A granulator's feed hopper tips back by 45 degrees for cleaning, about two short pins in line, one on each side. Measured inward from the outer face of the fixed hinge arm, each pin passes through the arm's 25 mm H7 bore from 0 to 55 mm, 5 mm of shims, the hopper's lug with a 25 mm bronze bush from 61 to 76 mm, and 5 mm more of shims that end at 81 mm; it goes in from the outside. Its share of the 420 kg hopper, an estimate, is 2.1 kN, and the tilting cylinder can add 3.1 kN; the machine stands indoors in dust, moves slowly and seldom, and 80 pins are needed a year.

The pin carries at most 2.1 + 3.1 = 5.2 kN and sticks out of the arm to hold the lug. The lug's middle is 13.5 mm from the arm's face, so the bending moment there is 5,200 x 13.5 = 70,000 N·mm. On 24.9 mm diameter that gives 70,000 / 1,516 = 46 N/mm², which is low for C45.

The pin is turned from bar and zinc-plated against rust. At 24.9 mm it has 0.1 mm of play in the bores, so it goes in by hand and turns freely in the bronze.

A 34 mm head, 5 mm thick, stops it at the arm's outer face. At the other end a groove of 23.9 mm diameter and 1.3 mm width takes a standard circlip. It begins 81.5 mm from the head, so the shims keep a little end play. The groove lies beyond the lug, where it weakens nothing that carries load.

CAD program (CadQuery, mm):

```python
"""Hinge pin."""

import cadquery as cq

GROOVE_D = {20: 19, 25: 23.9}
GROOVE_W = 1.3
PIN_PLAY = 0.1
PIN_HEAD = 5
END_PLAY = 0.5
HALF, SIDE_T = 400, 40
OUTER = HALF + SIDE_T
HINGE_PIN_D = 25
HINGE_ARM_T = 55
WALL = 6
COLLAR_T = 10
HOPPER_IN = 403
HOPPER_OUT = HOPPER_IN + WALL
LUG_X = HOPPER_OUT + COLLAR_T
SHIM_T = 5
HINGE_GRIP = OUTER + HINGE_ARM_T - LUG_X + SHIM_T


def pin_end(diameter, start, grip):
    """Flank of a pin from start on, with the groove for its circlip."""
    r, groove, seat = (diameter - PIN_PLAY) / 2, GROOVE_D[diameter] / 2, start + grip + END_PLAY
    return [(r, start), (r, seat), (groove, seat), (groove, seat + GROOVE_W), (r, seat + GROOVE_W), (r, seat + 4), (r - 1, seat + 5), (0, seat + 5)]


diameter = HINGE_PIN_D
grip = HINGE_GRIP

result = (
    cq.Workplane("XZ")
    .polyline([(0, -PIN_HEAD), (diameter / 2 + 3, -PIN_HEAD), (diameter / 2 + 4.5, 1.5 - PIN_HEAD), (diameter / 2 + 4.5, 0), *pin_end(diameter, 0, grip)])
    .close()
    .revolve(360, (0, 0, 0), (0, 1, 0))
)
```
